Service staff must be able to take this lid off a bench-top chiller while the 70 mm filler cap stays on its neck. In mm from the bench under the middle of the cabinet's front (x right, y rearward, z up), its top is at z 482 and its sides are flush with side panels at x ±123, which end at z 460 and whose front and rear flanges, at z 457.6, support it; in front are a bezel that ends at y 30 and two 4 mm pins at x -103 and 70, z 467, that reach back to y 35, and behind is a rear panel at y 590 that takes it at x ±70, z 469. It carries a plastic well with a 107.5 mm body and an 82 mm throat round the cap, centred at (17.5, 297) and pushed up lightly by a foam seal; 1,500 a year.

The bezel keeps a screwdriver from the cover's front edge, so only the rear edge is screwed, with two screws. The front lip, at y 30.8, has two 5.5 mm holes that slip over the bezel's pins. Sliding the cover back 5 mm brings the lip to y 35.8, past the pins' ends at y 35, and it lifts. The well's throat leaves (82 - 70) / 2 = 6 mm round the cap, enough for that slide.

I laser cut and fold it from 1.2 mm DC01 steel and powder coat it. All four edges turn down, which stiffens a sheet of 246 × 560 mm. The end lips are 24.4 mm deep and stand on the side panels' flanges. The side lips are 21.5 mm deep and stop 0.5 mm above the side panels, so the coated edges don't rub.

The well's hole is 108 mm, 0.25 mm clear all round its body.

CAD program (build123d, mm):

```python
"""Top cover."""

from build123d import *

X, Y, Z = Vector(1, 0, 0), Vector(0, 1, 0), Vector(0, 0, 1)
CUT = Mode.SUBTRACT
BOTH = (-1, 1)
W = 246
D = 592
H = 482
T = 1.2
CLEAR_M4 = 4.5
BULKHEAD_Y = 32
SEAM_Z = 460
CASE_Y, REAR_Y = BULKHEAD_Y - T, D - T - 0.8  # the side panels' flanges clear eight coats of powder
WELL_HOLE = 108
DECK_Z = 276
FOAM = 6
TANK = Vector(17.5, 297, DECK_Z + FOAM)


def at(point, axis=Z, across=None):
    return Plane(Vector(point), x_dir=across, z_dir=axis).location


COVER_SCREWS = [at((s * 70, REAR_Y + T, 469), Y) for s in BOTH]
BEZEL_X = (-103, 70)
COVER_PINS = [at((x, 0, 467), Y) for x in BEZEL_X]


def block(xs, ys, zs, mode=Mode.ADD):
    with Locations([tuple(sum(span) / 2 for span in (xs, ys, zs))]):
        Box(*(abs(b - a) for a, b in (xs, ys, zs)), mode=mode)


def holes(places, d):
    with Locations(*places):
        Cylinder(d / 2, 12, mode=CUT)


def tray(w, h, t=T, **flanges):
    """A sheet w x h outside, with flanges (height, length) folded up at the named sides."""
    r = 2 * t
    xs = (-w / 2 + r * ("left" in flanges), w / 2 - r * ("right" in flanges))
    ys = (-h / 2 + r * ("bottom" in flanges), h / 2 - r * ("top" in flanges))
    sides = {"right": (0, w, ys), "top": (90, h, xs), "left": (180, w, ys), "bottom": (270, h, xs)}
    with BuildPart() as sheet:
        block(xs, ys, (0, t))
        for side, (height, length) in flanges.items():
            angle, size, (a, b) = sides[side]
            plane = Plane.XZ.rotated((0, 0, angle))
            with BuildSketch(plane), Locations((size / 2 - r, r)):
                Circle(r)
                Circle(t, mode=CUT)
                Rectangle(r, r, align=(Align.MIN, Align.MAX), mode=Mode.INTERSECT)
            extrude(amount=min(length, b - a) / 2, both=True)
            with BuildSketch(plane), Locations((size / 2, r)):
                Rectangle(t, height - r, align=(Align.MAX, Align.MIN))
            extrude(amount=length / 2, both=True)
    return sheet.part


length, drop = REAR_Y + T - CASE_Y, H - SEAM_Z - 0.5
side, end = (drop, length), (H - SEAM_Z + 2 * T, W - 4 * T)  # the ends stand on the side panels' flanges
with BuildPart() as cover:
    add(at((0, CASE_Y + length / 2, H), -Z, X) * tray(W, length, left=side, right=side, top=end, bottom=end))
    holes([at((TANK.X, TANK.Y, H))], WELL_HOLE)
    holes(COVER_SCREWS, CLEAR_M4)
    holes([Pos(Y * CASE_Y) * p for p in COVER_PINS], CLEAR_M4 + 1)

result = cover.part
```
